On a toy robot's head, a thin dish turns on the end of a bent wire. This part joins the two.

1. The wire is 1.6 mm in diameter, straight for 7.6 mm behind the dish, and ends 1.0 mm ahead of the dish's front face.
2. The dish is 0.3 mm steel sheet with a 3.0 mm round hole. It is flat over 5.2 mm round the hole, and its windows begin 3.0 mm from the centre.
3. The dish must sit square to the wire and must not turn or slide on it. The drive turns it at up to 4 turns a second, and gives up to 2.6 N mm if the dish is held.
4. The joint is in full view from the front and should look finished.
5. Neither welding nor soldering is available, and the dish is already plated when it arrives.
6. Quantity: 30,000 a year.

With no solder, the hub has to grip by being formed, so it is brass C260, which rolls over without cracking. It is headed from 2.95 mm wire: a body of 4.6 mm diameter and 2.6 mm length is upset behind a 2.95 mm neck, and the piece is hollowed and pierced. A 3.0 mm neck would be as wide as the dish's hole and have no play to enter it; this one has 0.05 mm. The blank's neck stands 1.7 mm out of the dish, where a 3.0 mm one would stand 1.6 mm, so that it still holds the brass for the rim; the stroke then swells the neck to fill the hole.

The bore starts at 1.65 mm and slips over the 1.6 mm wire. One stroke then does both joints. It rolls the neck out over the dish to a rim 4.6 mm wide and 0.6 mm high, and closes the bore on the wire over about 3 mm of length, which keeps the dish square.

Body and rim are equally wide, so the sheet is clamped between equal faces, inside its flat and clear of the windows. The rim is cupped 0.4 mm deep round the wire's end, which gives the front a finished look.

The part in build123d (millimetres):

```python
"""Dish hub. One stroke rolls its neck over the dish and crimps its bore on the stalk."""

from build123d import *

DISH_T = 0.3
STALK_D = 1.6
HUB_D, HUB_L, HUB_NECK_D, HUB_RIM_D, HUB_RIM_H, HUB_CUP_D, HUB_CUP_H = 4.6, 2.6, 3.0, 4.6, 0.6, 2.8, 0.4
SHAFT_PLAY = 0.1
LEAD_IN = 0.2
SNUG = 0.015
FRONT = Plane.XZ


def outline(corners):
    """A sketch through corners (x, y) or (x, y, radius)."""
    area = sum(a[0] * b[1] - a[1] * b[0] for a, b in zip(corners, corners[1:] + corners[:1]))
    with BuildSketch() as sketch:
        Polygon(*[c[:2] for c in corners[:: 1 if area > 0 else -1]], align=None)
        for x, y, radius in [c for c in corners if len(c) > 2]:
            fillet(sketch.vertices().sort_by_distance((x, y, 0))[0], radius)
    return sketch.sketch


def spin(corners):
    """Revolves a half section (radius, height) about z."""
    revolve(FRONT * outline(corners), Axis.Z)


blank = False

# The blank has play on the stalk and in the dish's hole; the stroke closes its bore and swells its neck
bore, neck, back = (STALK_D + (SHAFT_PLAY / 2 if blank else -SNUG)) / 2, (HUB_NECK_D - (SHAFT_PLAY / 2 if blank else 0)) / 2, -DISH_T - HUB_L
cup = HUB_CUP_H * (HUB_CUP_D / 2 - bore) * (HUB_CUP_D / 2 + 2 * bore) / 3
rise = (HUB_RIM_H * ((HUB_RIM_D / 2) ** 2 - bore**2) - cup) / (neck**2 - bore**2)
end = [(neck, rise), (bore, rise)] if blank else [(neck, 0), (HUB_RIM_D / 2, 0), (HUB_RIM_D / 2, HUB_RIM_H, 0.5), (HUB_CUP_D / 2, HUB_RIM_H, 0.4), (bore, HUB_RIM_H - HUB_CUP_H)]
with BuildPart() as part:
    spin([(bore, back + LEAD_IN), (bore + LEAD_IN, back), (HUB_D / 2, back, 0.3), (HUB_D / 2, -DISH_T), (neck, -DISH_T), *end])

result = part.part
```
